When a robot's heavy lid is shut, its rear lies on two rubber buffers, and this piece holds one of them up from the deck. Measure x outward from the robot's middle, y rearward from its centre, and height from the deck's top. The deck has two M8 tapped holes at x 118, y 286 and 318. The buffer is 30 mm across and 20 high, with an M8 stud that takes a nut below; it stands at x 168, y 302, and its top must meet the lid's bar at height 134.65. There is room from x 85 to 200 and y 270 to 345, but the shut lid's steel cheek hangs into it at x 130 to 138, down to height 92 at the front and 113 at the rear. Should the lid's springs fail, one buffer may carry the whole 38 kg lid; with half as much again for jolts, count on 560 N straight down. The place is damp and dusty. 600 are needed a year, and one piece should serve left and right.

The buffer stands 50 mm further out than the deck's holes and its seat must be 114.65 mm high. A Z folded from one strip does both: the foot points inward to the screws and the top outward under the buffer. The web stands at x 141.2 to 146, 3.2 mm outside the lid's cheek. It is symmetrical about its middle, so turned by half a turn it serves the other side.

I take 4.76 mm S235, 60 mm wide. The foot bends most where it leaves the deck, at the start of the bend, 10.3 mm inward of the web's outer face. The load stands 22 + 10.3 = 32.3 mm from there: 560 × 32.3 / (60 × 4.76² / 6) = 80 MPa, well under 235.

The foot is 42 mm long, which keeps the screw heads clear of the bend. The top is 40 mm long and carries the whole buffer on its flat part. All three holes are 9 mm, so the post can be shifted slightly before it is tightened. It is laser-cut, folded, drilled and powder coated.

The part in build123d (millimetres):

```python
"""Rest post. Its origin lies on the deck's top, 146 outward from the robot's middle and 302 rearward."""

from build123d import *

G16, G14, G13, G11 = 1.52, 1.9, 2.28, 3.04
P5 = 4.76
P6 = 6.35
P8 = 7.94
BEND_R = {G16: 2, G14: 2, G13: 3, G11: 3.2, P5: 5.5, P8: 10}
CLEAR = {3: 3.4, 4: 4.5, 5: 5.5, 6: 6.6, 8: 9, 10: 11}
DECK_TOP = 450
BAR_Y = 302
BAR_TOP = 591
REST_X, BUFFER_H, REST_SCREWS = 168, 20, [(118, BAR_Y + y) for y in (-16, 16)]
HANG = (Align.CENTER, Align.CENTER, Align.MAX)


def bore(places, d, depth):
    """Holes from each place along its -z, in the part that is open."""
    with Locations(*places):
        Cylinder(d / 2, depth, align=HANG, mode=Mode.SUBTRACT)


def outline(points, radius=0):
    """A polygon with rounded corners; a point's third number is its own radius."""
    if sum(a[0] * b[1] - a[1] * b[0] for a, b in zip(points, [*points[1:], points[0]])) < 0:
        points = points[::-1]
    face = Face(Wire.make_polygon([p[:2] for p in points]))
    for p in points:
        if r := p[2] if len(p) > 2 else radius:
            face = face.fillet_2d(r, [face.vertices().sort_by_distance(p[:2])[0]])
    return face


def strip(points, t):
    """The section of a folded sheet: one face runs through the points, and the metal lies to their left."""
    ways = [(Vector(b) - Vector(a)).normalized() for a, b in zip(points, points[1:])]
    near, far = [], []
    for p, a, b in zip(points, [ways[0], *ways], [*ways, ways[-1]]):
        q = Vector(p) + Vector(-a.Y - b.Y, a.X + b.X) * (t / (1 + a.dot(b)))
        turn = a.cross(b).Z
        bent = abs(turn) > 1e-6
        near.append((*p, bent * (BEND_R[t] + t * (turn > 0))))
        far.append((q.X, q.Y, bent * (BEND_R[t] + t * (turn < 0))))
    return outline(near + far[::-1])


BAR_UNDER = BAR_TOP - P6


def z_post(height, foot, top, width, t=P5):
    """A Z of plate: the web's back lies on x = 0, the foot points to -x and the top to +x."""
    with BuildPart() as post:
        with BuildSketch(Plane.XZ):
            add(strip([(-foot, 0), (0, 0), (0, height - t), (top, height - t)], t))
        extrude(amount=width / 2, both=True)
    return post.part


REST_WEB_X, REST_H = 146, BAR_UNDER - BUFFER_H - DECK_TOP

with BuildPart() as post:
    add(z_post(REST_H, 42, 40, 60))
    bore([Pos(x - REST_WEB_X, y - BAR_Y, P5) for x, y in REST_SCREWS], CLEAR[8], P5)
    bore([Pos(REST_X - REST_WEB_X, 0, REST_H)], CLEAR[8], P5)

result = post.part
```
